The body of a small battery toy that shakes itself along. Origin at its centre, z up from its middle plane, mm.
- Three arm forks, 11.4 wide, gap 2.84, on M2.5 bolts at radius 37.5, at 90°, 210° and 330°; 75° swing each way.
- Motor, shaft up, at (0, 0) or (0, −15.5), front at z 12.2: 20.1 across, 15.1 over flats, boss 6.1.
- Motor cover: 2.2 tapping screws 14.2 either side of the shaft, seats at z −7.3.
- Dome: same screws at (±26, −7.75), z 1.
- AA cell along x at y 20.5, z −8.3, with a spring at its minus end, toward −x; saddle contacts 7 wide, 7.5 over their barbs, 1.4 gap, on end walls 55.5 apart, seated at z −12.6.
- Slide switch along y at (32, 10.5): body 10.7 by 5.7, ears 19.5 at z 0.2, holes 2.2, 15 apart.
- Two eyelets, 4 across, rim 6, at (±19.3, 6.2), z −5.
- Shaking force 3.2 N; falls from 0.8 m; 100,000 a year.

So many neighbours at fixed places call for one moulding, in tough ABS. It is a 2 mm disc, 85 mm across, parted at its middle. Round notches beside each arm bolt let the forks swing and leave a lug between them. Pads thicken the lug to 2.8 mm, and shallow dishes make the fork bear at its rim.

A tower with walls of about 1.2 mm holds the motor's front in either seat. Four pointed ribs per seat stand 0.08 mm into the can and take up its play.

Underneath, end walls 1.4 mm thick carry the contacts, and three cradles locate the cell. Four clips close to 12.6 mm, so they press even a thin cell into the cradles. A window above each clip lets the mould form its hook without a slide.

The switch sits over two pegs and each eyelet inside a collar. Both are staked over after fitting, which saves screws.

The part in build123d (millimetres):

```python
"""Base plate."""

import math
from build123d import *

DRAFT = 1  # degrees, on moulded walls
FINE_DRAFT = 0.55  # on the end walls, guides, guard and pilot holes
WALL = 1.2
EDGE = 0.4  # rounded edges and lead-ins
CRUSH_ANGLE = 70  # the point of a crush rib
MOTOR_D = 20.1
MOTOR_FLATS = 15.1
MOTOR_BOSS_D = 6.1
MOTOR_PLAY = 0.15  # from the can to the walls
MOTOR_ROUND = 0.9  # the can's front edge
MOTOR_GRIP = 0.08  # four crush ribs in each seat stand that far into the can
TOWER_RIBS = (25, 3)
PLATE_D, PLATE_T, PLATE_EDGE = 85, 2, 0.5
ARM_ANGLES = (210, 330, 90)
SWIVEL_R = 37.5
NOTCH_D, NOTCH_R, NOTCH_ANGLE, NOTCH_CORNER = 14.5, 42, 17.5, 1.5
LUG_T, LUG_PAD_R = 2.8, 4.4  # over the friction pads above and below
LUG_ROOT_R, LUG_ROOT_BACK = 9, 1.5  # the lower pad runs on inward and stiffens the neck
SEAT_PITCH = 15.5
MOTOR_SEATS = (0, -SEAT_PITCH)
TOWER_TOP, TOWER_ROOF = 13.5, 1.3
TOWER_GROW = 1.6  # from the can to the tower's foot
MOTOR_FRONT = TOWER_TOP - TOWER_ROOF
BOSS_D, PILOT_D, PILOT_FLOOR = 4.6, 1.75, 0.9  # for 2.2 mm tapping screws
COVER_SCREW_X, COVER_BOSS_END = 14.2, -7.3
DOME_SCREW_X, DOME_BOSS_END = 26, -6
SOCKET_X, SOCKET_Y, SOCKET_D, SOCKET_END, SOCKET_FLOOR = 19.3, 6.2, 8.2, -5, -0.5
CELL_D, CELL_L, CELL_MOST = 14.3, 50.3, 14.5
CELL_Y, CELL_Z = 20.5, -8.3
BAY_W, BAY_WALL = 14.6, 1.4
BAY_L = 55.5  # between the end walls
BAY_END, BAY_SIDE = -14, -5  # lower edges of the end walls and the side walls
CLIP_X, CLIP_W, CLIP_GAP, CLIP_WINDOW = 14.5, 7, 1.5, 3.2  # light clips, so that the spring slides the cell through them onto the plus contact
CLIP_ROOT, CLIP_WAIST, CLIP_T, CLIP_TIP_T = 7.8, 7.55, 1, 0.9  # clear of the thickest cell, so that only the hooks bear
CLIP_THROAT, CLIP_HOOK = 12.6, -2.3  # as moulded, and below the cell's axis: the thinnest cell still spreads the hooks
CLIP_LEAD, CLIP_FLARE = 1.8, 0.9  # length and spread of the lead-in
CRADLE_X = (-23, 0, 23)
CONTACT_NOTCH = 7.3
GUIDE_GAP, GUIDE_OUT, GUIDE_END = 7.1, 0.9, -10  # ribs that the barbs bite into
CONTACT_SEAT = -12.6  # floor of the notch that it straddles
SWITCH_X, SWITCH_Y = 32, 10.5
SWITCH_L = 10.7
SWITCH_W = 5.7
SWITCH_EARS = 19.5
SWITCH_EAR_T = 0.5
SWITCH_HOLES = 15
SWITCH_SEAT, SWITCH_PLAY = 0.2, 0.2
PEG_D, PEG_HEAD_D, PEG_HEAD_H = 2, 3.6, 1
GUARD_IN, GUARD_OUT, GUARD_FRONT, GUARD_BACK, GUARD_END = 24.5, 36.5, -0.5, 21.5, -12
GUARD_NOTCH = (13.5, 7, -8.5)  # middle, width, floor
LEAD_SLOT = (6.5, 2, -4.5)
EYELET_D = 4
EYELET_RIM = 6
EYELET_T = 0.3
COLLAR_IN, COLLAR_OUT, COLLAR_H, COLLAR_LAP = 6.2, 8, 0.7, 0.5  # staked over its rim all round
BOLT_HOLE = 2.7
DISH_D, DISH_H = 7, 0.1  # friction faces bear at their rims only, so that the hubs spring under the bolts
SEAT_L = 2.6  # straight length of a push fit
UP = (Align.CENTER, Align.CENTER, Align.MIN)
DOWN = (Align.CENTER, Align.CENTER, Align.MAX)
CORNER = (Align.MIN, Align.MIN)
TOP, UNDER = PLATE_T / 2, -PLATE_T / 2
CLIP_PLACES = [(x, side) for x in (-CLIP_X, CLIP_X) for side in (-1, 1)]
DOME_SCREWS = [(side * DOME_SCREW_X, -SEAT_PITCH / 2) for side in (-1, 1)]
SOCKETS = [(side * SOCKET_X, SOCKET_Y) for side in (-1, 1)]
PEGS = [(SWITCH_X, SWITCH_Y + side * SWITCH_HOLES / 2) for side in (-1, 1)]


def polar(radius, angle):
    return radius * math.cos(math.radians(angle)), radius * math.sin(math.radians(angle))


def lean(length, angle=DRAFT):
    """How far a drafted wall leans over that length."""
    return abs(length) * math.tan(math.radians(angle))


def can_outline(grow, stretch=0):
    """The motor's section, grown all round and stretched along y."""
    with BuildSketch(mode=Mode.PRIVATE) as outline:
        if stretch:
            SlotCenterToCenter(stretch, MOTOR_D + 2 * grow, rotation=90)
        else:
            Circle(MOTOR_D / 2 + grow)
        Rectangle(2 * MOTOR_D, MOTOR_FLATS + stretch + 2 * grow, mode=Mode.INTERSECT)
    return outline.sketch


def point_outline(apex, back):
    """A crush rib's section: it points to the origin from x = back, and ends at x = apex."""
    half = lean(back - apex, CRUSH_ANGLE / 2)
    with BuildSketch(mode=Mode.PRIVATE) as outline:
        Polygon((apex, 0), (back, -half), (back, half), align=None)
    return outline.sketch


def motor_ribs(start, back, length, angle, draft, toe=0):
    """Four crush ribs round the motor, from z = 0 over length. They grip most where the can starts, and then lean away; a toe takes its end."""
    with BuildPart(mode=Mode.PRIVATE) as rib:
        for z in sorted({0, toe, length}):
            with BuildSketch(Plane.XY.offset(z)):
                add(point_outline(MOTOR_D / 2 - MOTOR_GRIP + lean(z, draft) - lean(start, draft) - max(toe - abs(z), 0), back))
        loft(ruled=True)
    return [Rot(0, 0, side + way * angle) * rib.part for side in (0, 180) for way in (-1, 1)]


def clip_face():
    """A cell clip seen from the cell: it narrows toward its tip."""
    root, tip = UNDER - CELL_Z, -BAY_W / 2
    narrow = CLIP_W / 2 - lean(root - tip)
    with BuildSketch(mode=Mode.PRIVATE) as outline:
        Polygon((-narrow, tip), (narrow, tip), (CLIP_W / 2, root), (-CLIP_W / 2, root), align=None)
    return outline.sketch


def cell_clip():
    """As moulded, about the cell's axis, which lies along y: its hook presses the cell up into the cradles, and ends in a lead-in."""
    root, hook, tip = UNDER - CELL_Z, CLIP_THROAT / 2, CLIP_HOOK - CLIP_LEAD
    with BuildPart(mode=Mode.PRIVATE) as clip:
        with BuildSketch(Plane.XZ):
            Polygon((CLIP_ROOT, root), (CLIP_WAIST, 0), (hook, CLIP_HOOK), (hook + CLIP_FLARE, tip), (hook + CLIP_FLARE + 0.6, tip), (CLIP_WAIST + CLIP_TIP_T, 0),
                    (CLIP_ROOT + CLIP_T, root - 2 * EDGE), (CLIP_ROOT + CLIP_T + EDGE, root), align=None)
        extrude(amount=CLIP_W, both=True)
        extrude(Plane.YZ * clip_face(), BAY_W, mode=Mode.INTERSECT)
    return clip.part


def cored_hole(d, seat, depth):
    """A hole up from z = 0: a lead-in, a straight seat if it has one, then draft."""
    straight = [(d / 2, EDGE), (d / 2, EDGE + seat)] if seat else [(d / 2, EDGE)]
    with BuildPart(mode=Mode.PRIVATE) as hole:
        with BuildSketch(Plane.XZ):
            Polygon((0, 0), (d / 2 + 0.3, 0), *straight, (d / 2 - lean(depth - seat, 3 * DRAFT if seat else FINE_DRAFT), depth), (0, depth), align=None)
        revolve(axis=Axis.Z)
    return hole.part


staked = True  # as fitted; False gives the pegs and collars as moulded

end_walls = [side * (BAY_L + BAY_WALL) / 2 for side in (-1, 1)]
with BuildPart() as plate:
    # disc with three lugs
    with BuildSketch(Plane.XY.offset(UNDER)) as disc:
        Circle(PLATE_D / 2)
        with Locations([polar(NOTCH_R, arm + side * NOTCH_ANGLE) for arm in ARM_ANGLES for side in (-1, 1)]):
            Circle(NOTCH_D / 2, mode=Mode.SUBTRACT)
        fillet([v for v in disc.vertices() if math.hypot(v.X, v.Y) > PLATE_D / 2 - 0.01 and abs(v.Y) > 0.01], NOTCH_CORNER)
    extrude(amount=PLATE_T)
    fillet(plate.edges().filter_by(Plane.XY), PLATE_EDGE)
    flat = Pos(0, 0, -TOP) * plate.faces().sort_by(Axis.Z)[-1]
    lugs = [polar(SWIVEL_R, arm) for arm in ARM_ANGLES]
    with Locations(lugs):
        Cylinder(LUG_PAD_R, LUG_T)
    with BuildSketch():
        with PolarLocations(SWIVEL_R - LUG_ROOT_BACK, 3, ARM_ANGLES[0]):
            Rectangle(LUG_ROOT_R, 2 * LUG_ROOT_R, align=(Align.MAX, Align.CENTER))
        with Locations(lugs):
            Circle(LUG_ROOT_R, mode=Mode.INTERSECT)
        add(flat, mode=Mode.INTERSECT)
    extrude(amount=-LUG_T / 2)
    with Locations(lugs):
        Hole(BOLT_HOLE / 2)
        with Locations((0, 0, LUG_T / 2), (0, 0, -LUG_T / 2)):
            Cylinder(DISH_D / 2, 2 * DISH_H, mode=Mode.SUBTRACT)

    # tower with two motor seats
    with BuildSketch(Plane(origin=(0, -SEAT_PITCH / 2, TOP))):
        add(can_outline(TOWER_GROW, SEAT_PITCH))
    extrude(amount=TOWER_TOP - TOP, taper=DRAFT)
    fillet(plate.faces().sort_by(Axis.Z)[-1].edges(), EDGE)
    with BuildSketch(Plane(origin=(0, -SEAT_PITCH / 2, TOP))):  # eased root
        add(can_outline(TOWER_GROW + EDGE, SEAT_PITCH))
    extrude(amount=2 * EDGE, taper=45)
    with BuildSketch(Plane(origin=(0, -SEAT_PITCH / 2, UNDER))):
        add(can_outline(MOTOR_PLAY + lean(MOTOR_FRONT - UNDER), SEAT_PITCH))
    extrude(amount=MOTOR_FRONT - UNDER, taper=DRAFT, mode=Mode.SUBTRACT)
    with Locations([(0, y, TOWER_TOP) for y in MOTOR_SEATS]):
        Hole(MOTOR_BOSS_D / 2 + 0.1, 2 * WALL)
        with Locations((0, 0, -TOWER_ROOF)):  # lead-in
            Cone(MOTOR_BOSS_D / 2 + EDGE, MOTOR_BOSS_D / 2, EDGE, align=UP, mode=Mode.SUBTRACT)
    with BuildPart(mode=Mode.PRIVATE) as ribs:  # they centre the can's front in either seat
        with Locations([(0, y, MOTOR_FRONT) for y in MOTOR_SEATS]):
            add(motor_ribs(MOTOR_ROUND, MOTOR_D / 2 + 2, UNDER - MOTOR_FRONT, *TOWER_RIBS))
        extrude(Pos(0, -SEAT_PITCH / 2, UNDER) * can_outline(TOWER_GROW / 2, SEAT_PITCH), MOTOR_FRONT - UNDER, mode=Mode.INTERSECT)
    add(ribs.part)

    # screw bosses and terminal sockets
    cover_screws = [(side * COVER_SCREW_X, y) for y in MOTOR_SEATS for side in (-1, 1)]
    for places, d, end in ((cover_screws, BOSS_D, COVER_BOSS_END), (DOME_SCREWS, BOSS_D, DOME_BOSS_END), (SOCKETS, SOCKET_D, SOCKET_END)):
        with Locations([(x, y, end) for x, y in places]):
            Cone(d / 2 - lean(end - UNDER), d / 2, UNDER - end, align=UP)
        fillet(plate.edges(Select.LAST).filter_by(GeomType.CIRCLE).group_by(Axis.Z)[-1], EDGE)
    with Locations([(x, y, COVER_BOSS_END) for x, y in cover_screws]):
        add(cored_hole(PILOT_D, 0, TOP - PILOT_FLOOR - COVER_BOSS_END), mode=Mode.SUBTRACT)
    with Locations([Location((x, y, TOP), (180, 0, 0)) for x, y in DOME_SCREWS]):
        add(cored_hole(PILOT_D, 0, TOP - DOME_BOSS_END), mode=Mode.SUBTRACT)
    with Locations([(x, y, SOCKET_END) for x, y in SOCKETS]):
        add(cored_hole(EYELET_D + 0.1, SEAT_L, SOCKET_FLOOR - SOCKET_END), mode=Mode.SUBTRACT)
    lip = EYELET_RIM - 2 * COLLAR_LAP
    moulded_h = COLLAR_H * (COLLAR_OUT**2 - lip**2) / (COLLAR_OUT**2 - COLLAR_IN**2)
    for inner, top, height in ((COLLAR_IN, SOCKET_END, EYELET_T), (lip if staked else COLLAR_IN, SOCKET_END - EYELET_T, COLLAR_H if staked else moulded_h)):
        with BuildSketch(Plane.XY.offset(top)):  # a collar on each socket, staked over the eyelet's rim
            with Locations(SOCKETS):
                Circle(COLLAR_OUT / 2)
                Circle(inner / 2, mode=Mode.SUBTRACT)
        extrude(amount=-height)

    # cell bay: two end walls, low side walls, three cradles
    with BuildSketch(Plane(origin=(0, CELL_Y, UNDER))):
        with Locations([(x, 0) for x in end_walls]):
            Rectangle(BAY_WALL, BAY_W + 2 * BAY_WALL)
    extrude(amount=BAY_END - UNDER, taper=FINE_DRAFT)
    with BuildSketch(Plane(origin=(0, CELL_Y, UNDER))):  # guides for the contacts
        with GridLocations(BAY_L, GUIDE_GAP + WALL, 2, 2):
            Rectangle(2 * GUIDE_OUT, WALL)
    extrude(amount=GUIDE_END - UNDER, taper=FINE_DRAFT)
    near, far = CLIP_X - CLIP_W / 2 - CLIP_GAP, CLIP_X + CLIP_W / 2 + CLIP_GAP
    with BuildSketch(Plane(origin=(0, CELL_Y, UNDER))):
        for start, stop in ((end_walls[0], -far), (-near, near), (far, end_walls[1])):
            with Locations([((start + stop) / 2, side * (BAY_W + BAY_WALL) / 2) for side in (-1, 1)]):
                Rectangle(stop - start, WALL)
    extrude(amount=BAY_SIDE - UNDER, taper=DRAFT)
    with BuildPart(mode=Mode.PRIVATE) as cradles:
        with Locations([(x, CELL_Y, UNDER) for x in CRADLE_X]):
            Box(WALL, BAY_W + WALL, 2.5, align=DOWN)
        with Locations((0, CELL_Y, CELL_Z - (CELL_MOST - CELL_D) / 2)):
            Cylinder(CELL_MOST / 2, CELL_L, rotation=(0, 90, 0), mode=Mode.SUBTRACT)
    add(cradles.part)

    # four clips, each under a window for the steel that forms its hook
    with Locations([(x, CELL_Y + side * (CLIP_ROOT - CLIP_WINDOW / 2), 0) for x, side in CLIP_PLACES]):
        Box(CLIP_W, CLIP_WINDOW, PLATE_T, mode=Mode.SUBTRACT)
    with Locations([Location((x, CELL_Y, CELL_Z), (0, 0, side * 90)) for x, side in CLIP_PLACES]):
        add(cell_clip())

    # guard round the switch, with notches for the leads and the contacts
    with BuildSketch(Plane.XY.offset(UNDER)):
        with Locations((GUARD_IN, GUARD_FRONT)):
            Rectangle(GUARD_OUT - GUARD_IN, BAY_WALL, align=CORNER)
            Rectangle(BAY_WALL, CELL_Y - BAY_W / 2 - GUARD_FRONT - 0.5, align=CORNER)
        with Locations((GUARD_OUT - BAY_WALL, GUARD_FRONT)):
            Rectangle(BAY_WALL, GUARD_BACK - GUARD_FRONT, align=CORNER)
    extrude(amount=GUARD_END - UNDER, taper=FINE_DRAFT)
    notches = [(GUARD_OUT - BAY_WALL / 2, *GUARD_NOTCH), (GUARD_IN + BAY_WALL / 2, *LEAD_SLOT), *[(x, CELL_Y, CONTACT_NOTCH, CONTACT_SEAT) for x in end_walls]]
    for x, y, width, floor in notches:
        with BuildSketch(Plane(origin=(x, y, BAY_END))):
            Rectangle(2 * BAY_WALL, width + 2 * lean(floor - BAY_END))
        extrude(amount=floor - BAY_END, taper=DRAFT, mode=Mode.SUBTRACT)

    # the switch's recess and its two pegs, staked over the ears
    with Locations((SWITCH_X, SWITCH_Y, SWITCH_SEAT)):
        Box(SWITCH_W + 2 * SWITCH_PLAY, SWITCH_EARS + 2 * SWITCH_PLAY, PLATE_T, align=UP, mode=Mode.SUBTRACT)
        Box(SWITCH_W + 2 * SWITCH_PLAY, SWITCH_L + 2 * SWITCH_PLAY, SWITCH_SEAT - UNDER, align=DOWN, mode=Mode.SUBTRACT)
    with Locations([(x, y, SWITCH_SEAT) for x, y in PEGS]):
        Cylinder(PEG_D / 2, SWITCH_EAR_T + (0 if staked else PEG_HEAD_H * (PEG_HEAD_D / PEG_D) ** 2), align=UP)
        if staked:
            with Locations((0, 0, SWITCH_EAR_T)):
                Cylinder(PEG_HEAD_D / 2, PEG_HEAD_H, align=UP)

result = plate.part
```
